Seal the door of an incubator round the mouth of its chamber. Heights are measured forward from the chamber's front flange.
- The flange's opening is 550 mm square with 35 mm corner radii.
- The case's front sheet lies 1.5 mm before the flange, with a 574 mm square opening. Between them are sixteen spacers, 8 mm across, centred on a 587 mm square: at ±100 and ±293.5 mm along top and bottom, and at ±100 and ±280 mm up the sides.
- The shut door's flat inner face stands at 11.8 mm.
- The catches are meant to hold the door with 18 N, 662 mm from the hinge. The seal acts at 357 mm, so it may push with 18 × 662/357 = 33 N at most.
- It must be replaceable from the front, with the chamber in place.
- Up to 120 °C; spilled media, wiped off with 70% ethanol.
- One per cabinet, 600 a year.

With 33 N to spend on more than two metres of seal, the rubber has to bend; a solid cord squeezed flat would push the door open. Silicone of 60 Shore A takes the 120 °C and the ethanol.

The section is a lip with a 1.5 mm wall. It rises 14.3 mm from the flange, rounds over and curls outward, and its free edge hangs clear of the foot. The door presses it down by 14.3 − 11.8 = 2.5 mm, about 17% of its height. Take the lip as an upright wall, 7.5 mm high above the foot, with a quarter curl of 4.25 mm mean radius, and the rubber at 4.8 MPa, since so long a strip can't narrow as it bends. It then pushes with 2.5 × 4.8 × (1.5³/12) / (4.25² × 7.5 + π/4 × 4.25³) = 0.017 N/mm. Over 2.15 m that is 37 N, before any friction on the door, so the lip as drawn misses the 33 N by 4 N. Its wall must come down to 1 mm before the mould is cut; the same sum then gives 10 N, which leaves room for friction. The push is still to be tested. Because the curl opens outward, the side facing the chamber is one smooth wall that wipes clean.

The foot is 1.8 mm thick and runs 6.5 mm behind the case's front sheet, where the 1.5 mm gap nips it. Notches clear the spacers. With the front screws slackened it pulls out forward.

It is pressed as one ring, so there is no joint to leak. The lip strips off its undercut in the mould.

The part in build123d (millimetres):

```python
"""Door gasket. A lip of 60 Shore A that rises from its foot at the mouth and curls outward, so that the wet side is one smooth face.
The foot's edge is tucked between case and chamber, notched round the spacers, and pulls out from the front."""

from itertools import product as grid
from build123d import *

THIN = 0.91
SHEET = 1.21
WIDTH = 700
HALF = WIDTH / 2
DOOR_D, DOOR_GAP, RETURN = 56, 10, 63
FRONT, OPENING = DOOR_D + DOOR_GAP, HALF - RETURN
FRONT_ROW = 293.5
FRONT_SCREWS = [*grid((-FRONT_ROW, -100, 100, FRONT_ROW), (-FRONT_ROW, FRONT_ROW)), *grid((-FRONT_ROW, FRONT_ROW), (-280, -100, 100, 280))]
CHAMBER = 550
CHAMBER_R = 35
GASKET_FOOT, GASKET_W, GASKET_WALL, GASKET_SQUEEZE, SPACER_D = 1.5, 11, 1.5, 2.5, 8
MOUTH = FRONT + SHEET + GASKET_FOOT
CUT = Mode.SUBTRACT


def frame(inside, radius, width):
    """A square band with round corners."""
    with BuildSketch() as band:
        RectangleRounded(inside + 2 * width, inside + 2 * width, radius + width)
        RectangleRounded(inside, inside, radius, mode=CUT)
    return band.sketch


def holes(places, d, z=0, depth=None):
    """Holes along z in the part that is being built: through, or a depth each way from z."""
    with Locations(*[(x, y, z) for x, y in places]):
        Cylinder(d / 2, 2 * (depth or 100), mode=CUT)


height, crown, hem = MOUTH - DOOR_D - THIN + GASKET_SQUEEZE, 5, 3.5
with BuildPart() as gasket:
    with BuildSketch():
        add(frame(CHAMBER + 1, CHAMBER_R + 0.5, GASKET_W))
    extrude(amount=height)
    fillet(gasket.edges().group_by(Axis.Z)[-1], crown)
    with BuildPart(mode=CUT) as hollow:
        with BuildSketch():
            add(frame(CHAMBER + 1 + 2 * GASKET_WALL, CHAMBER_R + 0.5 + GASKET_WALL, GASKET_W - 2 * GASKET_WALL))
        extrude(amount=height - GASKET_WALL)
        fillet(hollow.edges().group_by(Axis.Z)[-1], crown - GASKET_WALL)
    with BuildSketch():
        add(frame(CHAMBER + 1 + GASKET_W, CHAMBER_R + 0.5 + GASKET_W / 2, GASKET_W))
    extrude(amount=height - hem, mode=CUT)
    with BuildSketch():
        RectangleRounded(2 * FRONT_ROW, 2 * FRONT_ROW, 3)
        Rectangle(2 * OPENING, 2 * OPENING, mode=CUT)
        add(frame(CHAMBER + 1, CHAMBER_R + 0.5, GASKET_W + 3))
    extrude(amount=GASKET_FOOT + 0.3)
    holes(FRONT_SCREWS, SPACER_D)

result = gasket.part
```
